- Closes the electronics pocket in the side of a robot's arm; it comes off for service.
- Datum: 0.5 mm above the lower inner corner of the arm's flat side face; x along, z up, in mm.
- Pocket corners: (8, 6), (17, 6), (81, 55.7), (77, 71.5), (44, 71.5), (42, 56), (30, 46), (8, 45).
- The face is bounded by (0, -0.5), (20, -0.5), (91.5, 56), (72.7, 88.8), (36.7, 88.8), (36, 52.3), (7, 52.3), (0, 61), its lower outer corners rounded by about 15 and its inside corner at (36, 52.3) by 20. Above z 80.8 it slopes away. A bolt's head sits in a recess 9.5 across at (65.6, 83.3), which must stay open.
- M1.6 threads, 3.6 deep, at (4.4, 48.5), (29.5, 51.5), (40.3, 75.5), (58.6, 75.5), (75.6, 75.5), (74.5, 47.6), (53, 30.6), (30.9, 13.2), (4.4, 3.8), (4.4, 26.3); screws 4 long.
- No load but handling. Dry room.
- Five a year.

A flat lid with no load needs only sheet, so I cut it by laser from 5052 aluminium and bend nothing. At 1.21 mm it is stiff enough between ten screws, and it leaves 2.8 mm of each 4 mm screw in the arm's 3.6 mm thread.

The outline follows the arm's face a little inside its edges, so no rim stands out to catch a sleeve or a lead. The two lower outer corners are rounded to 13 and 14 mm to run with the arm's own. At the top it stops at z 78.4, 2.4 mm short of the line where the face slopes away; beyond that the sheet would stand off the metal. The bolt's recess reaches down to z 78.6, so the edge clears it by only 0.2 mm and can't go higher there.

The holes are 1.8 mm for M1.6 screws. That play of 0.2 mm lets all ten go in without reaming.

CAD program (build123d, mm):

```python
"""Side cover, drawn flat: the brief's datum lies at X 142, Y 60, its z runs along Y, and the face at Z = 0 lies on the arm."""

from math import radians, sin, tan
from build123d import *

CLEAR = {1.6: 1.8, 2: 2.2, 3: 3.4, 4: 4.5, 5: 5.5, 6: 6.6}
Z = Vector(0, 0, 1)
WING_X = 142
COVER_T = 1.21
COVER_SIDE = [(WING_X + 0.5, 60.3, 2), (161.7, 60.3, 13), (232.4, 116.2, 14), (219.8, 138.4, 1), (179.3, 138.4, 1), (178.8, 111.5, 20.8), (WING_X + 0.5, 111.5, 1)]
COVER_HOLES = [(146.4, 108.5), (171.5, 111.5), (182.3, 135.5), (200.6, 135.5), (217.6, 135.5), (216.5, 107.6), (195, 90.6), (172.9, 73.2), (146.4, 63.8), (146.4, 86.3)]
CUT = Mode.SUBTRACT


def outline(plane, corners):
    """A sketch through corners (u, v), or (u, v, radius) where the corner is rounded."""
    runs = []
    for before, corner, after in zip(corners[-1:] + corners[:-1], corners, corners[1:] + corners[:1]):
        p = Vector(*corner[:2])
        a, b = (Vector(*before[:2]) - p).normalized(), (Vector(*after[:2]) - p).normalized()
        half, r = radians(a.get_angle(b)) / 2, corner[2] if len(corner) > 2 else 0
        runs.append([p + a * (r / tan(half)), p + (a + b).normalized() * (r / sin(half) - r), p + b * (r / tan(half))] if r else [p])
    with BuildSketch(plane) as sketch:
        with BuildLine():
            for run, following in zip(runs, runs[1:] + runs[:1]):
                if len(run) == 3:
                    ThreePointArc(*run)
                if (run[-1] - following[0]).length > 1e-6:
                    Line(run[-1], following[0])
        make_face()
    return sketch.sketch


def plan(corners, z0, z1, mode=Mode.ADD):
    """Extrudes an (x, y) outline from z0 to z1."""
    extrude(outline(Plane.XY.offset(z0), corners), z1 - z0, dir=Z, mode=mode)


def boss(at, way, d, length, mode=Mode.ADD):
    with Locations(Plane(Vector(at), z_dir=way)):
        Cylinder(d / 2, length, align=(Align.CENTER, Align.CENTER, Align.MIN), mode=mode)


def hole(at, way, d, depth):
    boss(at, way, d, depth, CUT)


with BuildPart() as p:
    plan(COVER_SIDE, 0, COVER_T)
    for x, z in COVER_HOLES:
        hole((x, z, 0), Z, CLEAR[1.6], COVER_T)

result = p.part
```
